- Closes the rear of a belt guard on a grinder's work head, and carries the guard's removable cover.
- Datum: the spindle's axis and the plane of the motor's shaft shoulder. "Outward" is toward the pulleys.
- The motor's axis lies 201.7 mm to the side and 27.3 mm lower. The motor shifts level, 4 mm toward the spindle and 8 mm away.
- Passing through: the spindle's neck, 37.5 mm, and the motor's shaft, 19 mm.
- Free gap for the sheet: from the motor's face, 1 mm inward, to the pulleys, 5 mm outward. Outside a boss of 66 mm diameter, the motor's face lies 9 mm inward.
- Cover: 40 mm deep, rounded to 132 mm about the spindle and 108 mm about the motor. It hangs on two M5 posts on the line of centres, 75 and 144 mm from the spindle.
- Table: 120 mm below the axis, with M5 threads 50 mm each side, 14.3 mm inward. It ends 10 mm outward; another plate begins 32 mm inward.
- Load: the cover's weight. Dry room.
- 40 a year.

The back has to fit a 6 mm gap between motor and pulleys, yet stand on the table by itself.

- **Material and process:** one piece of 2.66 mm DC01 sheet, laser cut, folded once, tapped and coated. It leaves 2.3 mm to the pulleys, and M5 threads in it, with nuts behind, hold the two posts.
- **Outline:** it follows the cover, 132 mm about the spindle and 108 mm about the motor, so the cover's edge closes on it all round.
- **Openings:** a 42 mm hole clears the spindle's neck by 2.2 mm. The motor's shaft passes a slot of 46 x 34 mm. Even after 8 mm of tightening, about 5 mm remains at its end, so the guard stays put when the belt is adjusted.
- **Leg and foot:** a leg 120 mm wide runs down to the table. Its 26 mm foot turns inward, because the table ends 7 mm beyond the sheet's outer face. It stops 8.7 mm short of the neighbouring plate.

The model, in OpenSCAD:

```openscad
// Work guard back. Its origin is on the spindle's axis, in the sheet's outer face,
// 2.66 mm outward of the motor's shaft shoulder; y points up and z outward.

$fn = 180;

PAN = 2.66;  // mounting plates, thick enough to tap
WAY_Z = 920;
WAY_H = 30;
TABLE_T = 30;
TABLE_Z = WAY_Z + WAY_H;
TABLE_TOP = TABLE_Z + TABLE_T;
AXIS_Z = 1100;
SMALL_PULLEY = 80;
LARGE_PULLEY = 112;
WORK_BELT = 710;  // SPZ datum length
MOTOR_PLATE_T = 12.7;
IEC_80_H = 80;
PLATE_SLOT_L = 12;
GUARD_LARGE = 132;
GUARD_SMALL = 108;
GUARD_POST_GAPS = [75, 60];
GUARD_LEG_W = 120;
GUARD_FOOT = 17;
GUARD_TOE = 9;
GUARD_BOLT_US = [-50, 50];
eps = 0.01;

function belt_centres(length) =
    let (free = length - PI * (SMALL_PULLEY + LARGE_PULLEY) / 2)
    (free + sqrt(pow(free, 2) - 2 * pow(LARGE_PULLEY - SMALL_PULLEY, 2))) / 4;

function arc(centre, r, from, to, steps = 24) =
    [for (i = [0:steps])
        let (a = from + (to - from) * i / steps)
        centre + r * [cos(a), sin(a)]];

centres = belt_centres(WORK_BELT);
guard_posts = [GUARD_POST_GAPS[0], round(centres) - GUARD_POST_GAPS[1]];
turn = -asin((AXIS_Z - TABLE_TOP - MOTOR_PLATE_T - IEC_80_H) / centres);
sole = TABLE_TOP - AXIS_Z;

// The section of the bent leg, with an inner bend radius of one sheet thickness.
module leg_section() {
    bend = [sole + 2 * PAN, -2 * PAN];
    tip = -GUARD_FOOT - GUARD_TOE;
    polygon(concat(
        [[0, 0]],
        arc(bend, 2 * PAN, 90, 180),
        [[sole, tip], [sole + PAN, tip]],
        arc(bend, PAN, 180, 90),
        [[0, -PAN]]
    ));
}

// Two arcs and their tangents, from the spindle at the origin to the motor along +x.
module guard_outline() {
    hull() {
        circle(d = GUARD_LARGE);
        translate([centres, 0]) circle(d = GUARD_SMALL);
    }
}

module plate_section() {
    difference() {
        guard_outline();
        hull()
            for (side = [-1, 1])
                translate([centres + side * PLATE_SLOT_L / 2, 0]) circle(d = 34);
        for (x = guard_posts)
            translate([x, 0]) circle(d = 5);
    }
}

difference() {
    union() {
        rotate([90, 0, 90])
            linear_extrude(GUARD_LEG_W, center = true) leg_section();
        translate([0, 0, -PAN])
            rotate([0, 0, turn])
                linear_extrude(PAN) plate_section();
    }
    translate([0, 0, -PAN - eps])
        cylinder(d = 42, h = PAN + 2 * eps);
    for (u = GUARD_BOLT_US)
        translate([u, sole - eps, -GUARD_FOOT])
            rotate([-90, 0, 0])
                cylinder(d = 5.5, h = PAN + 2 * eps);
}
```
